In a running robot's hip, this bracket hangs on the roll drive's output and holds the pitch drive that swings the leg.

Origin where the two axes cross; z along the roll axis toward its drive, x outward along the pitch axis, in mm.

- Roll output, facing −z: bearing ring of bore 70 with its face at z 113; nose of 70 down to z 111.1, so that the screws clamp the ring; three 6 mm pins at radius 25.2 down to z 107, evenly spaced with one toward x; four M5 on a 44 circle, 30° to either side of x and of −x.
- The roll drive's mount fills everything above z 108 outside an 82 circle.
- Pitch drive: body 127, front face at x −3.1 looking outward; bearing 96 standing out to x 0, its outer ring to be clamped by the mount; ten M5 on a 110 circle.
- Round the pitch axis the thigh turns from about x 6 outward; its 84 hub reaches in to the pitch drive's bearing.
- Moments: 60 N m about z, 60 N m bending toward x, 150 N m about x.
- 1,000 a year.

Only about 9 mm lie between the pitch drive's face and the thigh, so the mount has to be a flat ring. I make it 8 mm thick with the screw heads sunk, plus a 2 mm lip round the drive's body. The ring then ends at x 5.

The same 10 mm plate runs up as a web to the roll output, narrowing from 133 to 79 mm. Its weak direction is across the plate: 60,000 / (79 × 10² / 6) = 46 MPa. Twisting by the roll drive gives 3 × 60,000 / (79 × 10²) = 23 MPa. Both are low for 7075; the plate is this thick to keep the hip stiff.

At the top the web meets a round pad of 74 mm, 7 thick. A boss on it clamps the bearing's ring and takes the nose and the three pins. The M5 heads lie under the pad, 19 mm to either side of the middle, where a key reaches them past the web.

It is milled in one piece, so there is no joint between the axes.

CAD program (build123d, mm):

```python
"""Roll bracket. A post on the roll output (along z), and the ring that holds the hip pitch drive."""

import math
from dataclasses import dataclass, replace
from build123d import *

HIP_X = 84
LEAD_IN = 0.4
EASY = 0.03  # E7: holes that a pin slides into are reamed so much over
FLOAT = 0.2  # end play of the front rotor bearing
ROOM = 0.4  # round a drive in its sleeve, on the diameter
GAP = 0.5  # between faces that turn against each other
CLEARANCE = {2.5: 2.9, 3: 3.4, 4: 4.5, 5: 5.5, 6: 6.6}
COUNTERBORE = {3: 6, 4: 7.5, 5: 9, 6: 11}
BEARINGS = {"692": (2, 3.2, 6, 3), "685": (5, 6.9, 11, 5), "686": (6, 8.2, 13, 5), "698": (8, 11.5, 19, 6), "NJ202": (15, 21.9, 35, 11), "GE10": (10, 15, 19, 6)}  # bore, inner ring, outside, width


@dataclass(frozen=True)
class Plug:
    name: str
    length: float  # of its body, from the socket's mouth
    height: float
    amperes: int  # lasting; twice that in pulses
    grams: float
    latch: str = ""

    lead = property(lambda p: PLUG_FLOOR + p.height / 2)  # height of the cables over the board


@dataclass(frozen=True)
class Stage:
    name: str
    sun: int  # teeth
    face: float  # width of the planets
    pin: float  # the planets' pins; those of the output stage run on through the carrier as its dowels
    planets: int = 3


@dataclass(frozen=True)
class Drive:
    name: str
    family: str  # whose rotor hub, board and cover it takes
    gears: str  # whose gears and motor winding it takes
    outside: float
    length: float  # of the housing
    module: float
    ring: int  # teeth of the one ring gear in which all stages run
    stages: tuple  # from the output back to the motor
    roller: tuple  # crossed roller bearing: bore, outside, width
    proud: float  # that bearing stands out of the housing, as the pilot for the link
    lip: float  # the carrier's shoulder behind that bearing
    ring_seat: float  # narrower than the bearing's, so that the ring gear passes it
    balls: tuple  # the rotor's sealed bearings: in the housing's wall, and in the carrier
    hexagon: tuple  # the sun shaft's end: across flats, length
    stator: tuple  # outside, bore, stack, slots
    drum: float  # seat of the magnet ring
    cover: tuple  # rim height, whole height, diameter of the crown
    window: tuple  # for the plugs: width, from this radius outward
    cover_screws: tuple  # count, circle
    seat: float  # thickness of the link's flange
    seat_screws: tuple  # count, circle, thread, length
    output_screws: tuple  # angles, circle, thread, grip
    plug: Plug
    pockets: tuple = ()  # between the housing's screws: width, half length

    def planet(self, k):
        return (self.ring - self.stages[k].sun) // 2

    def orbit(self, k=0):
        return self.module * (self.ring + self.stages[k].sun) / 4

    def disc_back(self, k):
        """Of the carrier of a stage behind the output's."""
        return self.gear_back - END_PLAY - k * DISC - (k - 1) * PLANET_ROOM

    def planet_back(self, k):
        return self.disc_back(k) - (PLANET_ROOM + self.stages[k].face) / 2 if k else self.gear_back

    first = property(lambda d: len(d.stages) - 1)  # the motor's own stage
    pin = property(lambda d: d.stages[0].pin)
    open_bearing = property(lambda d: d.roller[2] == 5)  # the slimmest have no seals of their own
    nose = property(lambda d: d.proud + PILOT)
    roller_back = property(lambda d: d.proud - d.roller[2])
    key_floor = property(lambda d: d.roller_back - RING_KEY[1] - 0.2)
    carrier_back = property(lambda d: d.roller_back - d.lip)
    gear_front = property(lambda d: d.carrier_back - GAP)
    gear_back = property(lambda d: d.gear_front - d.stages[0].face)
    ring_back = property(lambda d: d.planet_back(d.first))
    wall_front = property(lambda d: d.disc_back(d.first) - PLANET_ROOM)
    wall_back = property(lambda d: d.stack_front + END_TURNS + GAP)
    boss = property(lambda d: BEARINGS[d.balls[0]][2] / 2 + 1.5)  # radius round the rear rotor bearing
    pin_length = property(lambda d: 2 * round((d.nose + DOWEL - d.gear_back) / 2))
    back = property(lambda d: -d.length)
    board_front = property(lambda d: d.back + BOARD)
    stack_back = property(lambda d: d.board_front + BOARD_GAP + END_TURNS)
    stack_front = property(lambda d: d.stack_back + d.stator[2])
    hub_floor = property(lambda d: d.stack_back + (1 + BEARINGS[SPINDLE_BEARING][3] if d.family == "Small" else GAP))
    shaft = property(lambda d: BEARINGS[d.balls[0]][0])
    shaft_tip = property(lambda d: d.carrier_back + BEARINGS[d.balls[1]][3] - GAP)
    shaft_end = property(lambda d: d.hub_floor + GAP * (d.family == "Small"))
    shaft_bore = property(lambda d: SPINDLE + (0.5 if d.family == "Small" else 1))
    spindle = property(lambda d: round(d.nose - GAP - d.stack_back + OUTPUT_MAGNET[1], 1))
    board = property(lambda d: d.stator[0] + 2)
    room = property(lambda d: d.board / 2 - (1.5 if d.family == "Medium" else 2.1))  # in the cover's foot
    bridges = property(lambda d: d.board / 2 - (7.7 if d.family == "Small" else 13.1))  # radius of the transistors
    socket = property(lambda d: d.window[0] - 3)
    post = property(lambda d: 1.6 if d.family == "Small" else 3)  # holes for the socket's power pins
    post_row = property(lambda d: 5 if d.family == "Small" else 3)  # from the socket's back
    lamp = property(lambda d: (-20, 21) if d.family == "Large" else (8, 0))
    socket_height = property(lambda d: 5.5 if d.family == "Small" else 7.5)


PILOT = 2
DOWEL = 4
END_TURNS = 2
BOARD = 1.6
BOARD_GAP = 2.4
END_PLAY = 0.3
DISC = 2.5
PLANET_BUSH = (1.5, 4)
PLANET_ROOM = PLANET_BUSH[1] + FLOAT
LEG_PLUG = Plug("Large drive plug", 18, 8.5, 30, 6, "thumb latch")
ARM_PLUG = Plug("Small drive plug", 22, 6.6, 10, 3, "side latches")
LARGE = Drive("Large", "Large", "Large", 127, 48, 0.8, 108, (Stage("output", 30, 8, 8), Stage("first", 24, 3, 6)), (80, 96, 8), 3, 1.5, 95, ("698", "686"), (7.2, 10),  # 25.3 to 1
              (114, 95, 16, 36), 88, (2.5, 9, 98), (26, 40), (10, 121), 8, (10, 110, 5, 12), ((30, 90, 150, 210, 270, 330), 45, 6, 5), LEG_PLUG, (12, 6.5))
MEDIUM = Drive("Medium", "Medium", "Medium", 108, 42, 0.8, 96, (Stage("output", 30, 6, 6), Stage("first", 30, 3, 6)), (70, 86, 8), 3, 1.5, 85, ("698", "686"), (7.2, 8),  # 17.6 to 1
               (95, 76, 12, 24), 69, (11, 11, 106), (26, 19), (8, 102), 8, (8, 97, 4, 12), ((30, 150, 210, 330), 44, 5, 7), LEG_PLUG, (7, 9))
SMALL = Drive("Small", "Small", "Small", 60, 43, 0.4, 90, (Stage("output", 24, 8, 4), Stage("first", 24, 3, 4)), (30, 41, 5), 2, 1, 40.6, ("686", "685"), (5, 5),  # 22.6 to 1
              (47, 31, 13, 18), 26, (3, 7.5, 45), (16, 11), (4, 54), 6, (6, 50, 3, 10), ((60, 180, 300), 21, 4, 3), ARM_PLUG, (5.5, 6))
ANKLE = replace(SMALL, name="Ankle", gears="Ankle", length=50.5, module=0.5, stages=(Stage("output", 30, 9, 6, 5), Stage("middle", 30, 3, 4, 4), Stage("first", 18, 3, 4)),  # 96 to 1
                roller=(40, 51, 5), ring_seat=50.6, seat_screws=(8, 58, 3, 10), output_screws=((36, 108, 180, 252, 324), 30, 4, 3), pockets=())
ANKLE_NOSE = (64, 30)  # its housing is wider round the gears, inside the calf: diameter, length
SPINDLE, SPINDLE_BEARING = 2, "692"  # it brings the output's angle to the board; in the small sizes its free end runs in the rotor hub
OUTPUT_MAGNET = (5, 2.5)
X_REBATE = (1.6, 2.2)
RING_KEY = (4, 6)  # round keys, bonded between ring gear and housing: diameter, length
PLUG_FLOOR = 1.9
ROLL_FACE = 116  # front of the roll drive, from the hip's middle
PITCH_FACE = 81
HIP_PAD_D = MEDIUM.roller[0] + 4
HIP_WEB = 75
PITCH_RING_D, PITCH_SLEEVE, ROLL_GRIP = 133, 2, 11
CUT = Mode.SUBTRACT
BASE = (Align.CENTER, Align.CENTER, Align.MIN)
X = Vector(1, 0, 0)
Z = Vector(0, 0, 1)


def polar(radius, angle):
    return radius * math.cos(math.radians(angle)), radius * math.sin(math.radians(angle))


def bolt_circle(count, diameter):
    return [polar(diameter / 2, (k + 0.5) * 360 / count) for k in range(count)]


def facing(origin, z_dir, x_dir=None):
    return Plane(origin, x_dir=x_dir, z_dir=z_dir)


def turned(points, at=Plane.XY, mode=Mode.ADD):
    """Revolves (radius, z) about the plane's normal; a third number chamfers that corner."""
    corners = []
    for before, point, after in zip(points[-1:] + points[:-1], points, points[1:] + points[:1]):
        here = Vector(point[:2])
        corners += [here + (Vector(other[:2]) - here).normalized() * point[2] for other in (before, after)] if len(point) > 2 else [here]
    with BuildSketch(facing(at.origin, -at.y_dir, at.x_dir)) as half:
        Polygon(*corners, align=None)
    revolve(half.sketch, Axis(at.origin, at.z_dir), mode=mode)


def rounds(spots, diameter, z0, z1, at=Plane.XY, mode=Mode.ADD):
    with Locations(at), Locations(*[(x, y, min(z0, z1)) for x, y in spots]):
        Cylinder(diameter / 2, abs(z1 - z0), align=BASE, mode=mode)


def holes(spots, diameter, z0, z1, at=Plane.XY):
    rounds(spots, diameter, z0, z1, at, CUT)


def wrapped(circles):
    """The face inside a band laid anticlockwise round (x, y, radius); a negative radius is a hollow, 0 a sharp corner."""
    runs = []
    for (ax, ay, ar), (bx, by, br) in zip(circles, circles[1:] + circles[:1]):
        heading = math.atan2(by - ay, bx - ax) - math.asin((br - ar) / math.hypot(bx - ax, by - ay))
        out = Vector(math.sin(heading), -math.cos(heading))
        runs.append((Vector(ax, ay) + out * ar, Vector(bx, by) + out * br))
    edges = []
    for (start, end), (following, _) in zip(runs, runs[1:] + runs[:1]):
        edges.append(Edge.make_line(start, end))
        if (following - end).length > 1e-6:
            edges.append(Edge.make_tangent_arc(end, end - start, following))
    return Face(Wire(edges))


def prism(outline, z0, z1, at=Plane.XY, mode=Mode.ADD):
    extrude(at.offset(z0) * outline, z1 - z0, dir=at.z_dir, mode=mode)


def planet_angles(d, k):
    return range(0, 360, 360 // d.stages[k].planets)


def pin_spots(d, k=0):
    return [polar(d.orbit(k), angle) for angle in planet_angles(d, k)]


def output_spots(d):
    return [polar(d.output_screws[1] / 2, angle) for angle in d.output_screws[0]]


def bearing_pilot(d, at):
    """Centres the drive and holds its output bearing in; before an open bearing it has the rebate for a seal."""
    pilot, rebate, floor, lip = d.roller[1] / 2, d.roller[0] / 2 + 2 + X_REBATE[0], d.proud + X_REBATE[1], d.roller[0] / 2 + 2.3
    mouth = [(rebate, d.proud), (rebate, floor), (lip, floor), (lip, d.seat)] if d.open_bearing else [(pilot - 2, d.proud), (pilot - 2, d.seat)]
    turned([(0, 0), (pilot + LEAD_IN, 0), (pilot, LEAD_IN), (pilot, d.proud), *mouth, (0, d.seat)], at, CUT)


def drive_seat(d, at, sleeve=0):
    """In a link's flange: the pilot, the sunk screws, and the sleeve's bore."""
    thread, spots = d.seat_screws[2], bolt_circle(*d.seat_screws[:2])
    bearing_pilot(d, at)
    holes(spots, CLEARANCE[thread], 0, d.seat, at)
    holes(spots, COUNTERBORE[thread], d.seat - thread, d.seat, at)
    if sleeve:
        holes([(0, 0)], (ANKLE_NOSE[0] if d is ANKLE else d.outside) + ROOM, -sleeve, 0, at)


def drive_hub(d, at, root, through, grip=None):
    """On a driven link: the boss that clamps the bearing's inner ring, its pilot, the dowel holes and the screws."""
    pilot, thread = d.roller[0] / 2, d.output_screws[2]
    head = d.nose + (grip or d.output_screws[3])
    if d.open_bearing:
        turned([(0, d.proud), (pilot + 2, d.proud, LEAD_IN), (pilot + 2, root), (0, root)], at)  # led into the seal
    else:
        rounds([(0, 0)], 2 * pilot + 4, d.proud, root, at)
    turned([(0, d.proud), (pilot + LEAD_IN, d.proud), (pilot, d.proud + LEAD_IN), (pilot, d.nose), (0, d.nose)], at, CUT)
    r, floor = (d.pin + EASY) / 2, d.nose + DOWEL + 1
    for spot in pin_spots(d):
        turned([(0, d.nose), (r + LEAD_IN, d.nose), (r, d.nose + LEAD_IN), (r, floor), (0, floor)], Plane(at.location * Pos(spot)), CUT)
    holes(output_spots(d), CLEARANCE[thread], d.nose, head, at)
    if through > head:
        holes(output_spots(d), COUNTERBORE[thread], head, through, at)


ROLL_IN_ROLL_BRACKET = facing((0, 0, ROLL_FACE), -Z, X)
PITCH_IN_ROLL_BRACKET = facing((PITCH_FACE - HIP_X, 0, 0), X, -Z)

top, foot = ROLL_FACE - MEDIUM.seat - 1, ROLL_FACE - MEDIUM.nose - ROLL_GRIP
with BuildPart() as part:
    prism(wrapped([(0, 0, PITCH_RING_D / 2), (2 - top, HIP_WEB / 2, 2), (2 - top, -HIP_WEB / 2, 2)]), -PITCH_SLEEVE, LARGE.seat, PITCH_IN_ROLL_BRACKET)
    rounds([(0, 0)], HIP_PAD_D, foot, top)
    drive_seat(LARGE, PITCH_IN_ROLL_BRACKET, PITCH_SLEEVE)
    drive_hub(MEDIUM, ROLL_IN_ROLL_BRACKET, MEDIUM.seat + 1, 0, ROLL_GRIP)

result = part.part
```
